- Job: give a stack of 0.5 mm electrical sheets a true front face and a centring bore for the motor's front shield.
- Datum: shaft axis; z = 0 on the first sheet, negative toward the shield.
- Stack: 55 mm of iron, flats 154.4 apart, shallow valleys between them. Its length and squareness vary by a few tenths. With a plate at each end it must measure 60 mm.
- Shield: four lips, 2 mm high, on a diameter of 140.97.
- Winding insulator: 137 mm across, passes through the middle.
- Four M6 bolts at (70.3, -32.5) and each quarter turn, about 8 kN each; two 4 mm spring pins at ±(73.1, 18), which must also earth the stack.
- Torque between stack and shield: 30 N m peak.
- Yearly need: 12,000.

A cut across 0.5 mm sheets would lift and smear them, so the accuracy goes into one solid plate. DC01 stamps cleanly and welds to the stack's edge.

The plate is 2.5 mm thick when finished and follows the stack's outline, with the same shallow groove for the weld in both side flats. It is welded on first, then faced and bored together with the stack, so the stack's errors are cut away with the stock.

The stamped hole is 140 mm. Boring opens it to 141 for a depth of 2.1 mm: 0.1 mm deeper than the 2 mm lips, and 0.4 mm short of the first sheet on a stack of true length. The finished plate is thinner by half of what the stack is too long: at 0.4 mm too long, 0.2 mm is left over the sheet for the stack's wedge. A bore 2.3 mm deep would leave nothing there, and any wedge would take the tool into the first sheet. A 0.4 mm lead-in guides the lips. About 3.5 mm of steel remains at the valleys.

The bolt holes are 6.6 mm, with play. The pin holes are 4.0 mm and drilled late, so that the spring pins bite into bare steel and make the earth contact.

CAD program (build123d, mm):

```python
"""Front end plate."""

import math
from build123d import *

HALF = 77.5
FLAT = 36
VALLEY = 52.4
CORNER_R = 5
VALLEY_R = 10
WELD_GROOVE_W, WELD_GROOVE_DEPTH = 3, 0.8  # the stack's weld, along the middle of both side flats
BOLT_OUT, BOLT_ALONG = 70.3, 32.5
TIE_BOLTS = [(-BOLT_OUT, BOLT_ALONG), (-BOLT_ALONG, -BOLT_OUT), (BOLT_OUT, -BOLT_ALONG), (BOLT_ALONG, BOLT_OUT)]
CLEARANCE = {3: 3.4, 5: 5.5, 6: 6.6}
END_PLATE_T, END_PLATE_STOCK = 2.5, 0.5  # on the radius of the stamped hole; as much on the face, not drawn, takes up the stack's error in length and its wedge
REGISTER_D, REGISTER_DEPTH, REGISTER_LEAD_IN = 141, 2.1, 0.4  # H8; on a stack of true length the tool stops 0.4 short of the first sheet
SPRING_PIN_D = 4
SPRING_PINS = [(-73.1, -18), (73.1, 18)]
STACK_INSET = 0.3


def polar(radius, angle):
    return radius * math.cos(math.radians(angle)), radius * math.sin(math.radians(angle))


def turned(x, y, angle):
    c, s = polar(1, angle)
    return x * c - y * s, x * s + y * c


def rounded(corners, plane=Plane.XY):
    """A polygon through corners (x, y) or (x, y, radius)."""
    points = [c[:2] for c in corners]
    clockwise = sum(a[0] * b[1] - a[1] * b[0] for a, b in zip(points, points[1:] + points[:1])) < 0
    with BuildSketch() as sketch:
        Polygon(*(points[::-1] if clockwise else points), align=None)
        for x, y, radius in (c for c in corners if len(c) == 3):
            fillet(sketch.vertices().sort_by_distance((x, y, 0))[0], radius)
    return plane * sketch.face()


def section(corners):
    """Half a section through the axis, from corners (r, z)."""
    return rounded(corners, Plane.XZ)


def body_corners(inset=0.0):
    slope = math.atan2(VALLEY - FLAT, HALF - VALLEY)
    half, flat = HALF - inset, FLAT - inset * math.tan(math.pi / 4 - slope / 2)
    valley = VALLEY - inset / (math.sin(slope) + math.cos(slope))
    quarter = [(half, flat, CORNER_R - inset), (valley, valley, VALLEY_R + inset), (flat, half, CORNER_R - inset)]
    return [(*turned(x, y, 90 * k), r) for k in range(4) for x, y, r in quarter]


def stack_corners():
    """The body's section, with a groove for the weld in each side flat."""
    flat = HALF - STACK_INSET
    half = [(flat, -WELD_GROOVE_W / 2, 1.5), (flat - WELD_GROOVE_DEPTH, 0, 1.5), (flat, WELD_GROOVE_W / 2, 1.5), *body_corners(STACK_INSET)[:6]]
    return half + [(-x, -y, r) for x, y, r in half]


way = -1

r = REGISTER_D / 2
with BuildPart() as plate:
    with BuildSketch():
        add(rounded(stack_corners()))
        Circle(r - END_PLATE_STOCK, mode=Mode.SUBTRACT)
        for places, d in ((TIE_BOLTS, CLEARANCE[6]), (SPRING_PINS, SPRING_PIN_D)):
            with Locations(*places):
                Circle(d / 2, mode=Mode.SUBTRACT)
    extrude(amount=way * END_PLATE_T)
    register = [(0, 0), (r + REGISTER_LEAD_IN, 0), (r, REGISTER_LEAD_IN), (r, REGISTER_DEPTH, 0.4), (0, REGISTER_DEPTH)]
    revolve(section([(radius, way * (END_PLATE_T - depth), *corner) for radius, depth, *corner in register]), Axis.Z, mode=Mode.SUBTRACT)

result = plate.part
```
